Job: hold down the upper bearing of a slewing jib on its fixed upright shaft, and carry the air fitting above it.

- The shaft's end is 45 mm across with an 18 mm bore, and has four M6 threads, 13 mm deep, on a 33 mm circle.
- Round it, level with the end, lies a shim ring of 45 × 55 mm on the bearing's inner ring, which is 60 mm across. The shim is chosen at assembly and sets the preload.
- The bearing pushes up with up to 5 kN.
- A rotary air union with an M16 × 1.5 stud, 10 mm long, stands in the centre. Its shoulder is 21 mm across.
- The jib's hub turns round all this with a bore of 77 mm. The fitter reaches in from above with a straight key.
- 200 a year.

This is a flat disc clamped on the shaft's end, so it is laser-cut from S355 plate, then drilled and tapped. At 58 mm across, it covers the whole shim and still leaves 9.5 mm all round to the turning hub.

Thickness comes from the union, whose 10 mm stud then has thread over its full length. Strength follows easily: 5 kN acting about 8.5 mm outside the screw circle gives some 33 MPa across the section between the holes. Each M6 screw takes 1.25 kN.

The four holes are 6.6 mm on the 33 mm circle. Socket heads of 10 mm there pass the union's shoulder with 1 mm to spare, and a straight key reaches them. The disc is flat on both sides, so only the shim decides the preload.

CAD program (build123d, mm):

```python
"""Spindle cap."""

from math import cos, radians, sin
from build123d import *

SPINDLE_PCD = 33
SPINDLE_CAP = (58, 10)
UNION_THREAD = 16


def polar(r, angle):
    return r * cos(radians(angle)), r * sin(radians(angle))


SPINDLE_HOLES = [polar(SPINDLE_PCD / 2, 45 + 90 * k) for k in range(4)]

with BuildPart() as cap:
    with BuildSketch():
        Circle(SPINDLE_CAP[0] / 2)
    extrude(amount=SPINDLE_CAP[1])
    Hole(UNION_THREAD / 2)
    with Locations(*SPINDLE_HOLES):
        Hole(6.6 / 2)

result = cap.part
```
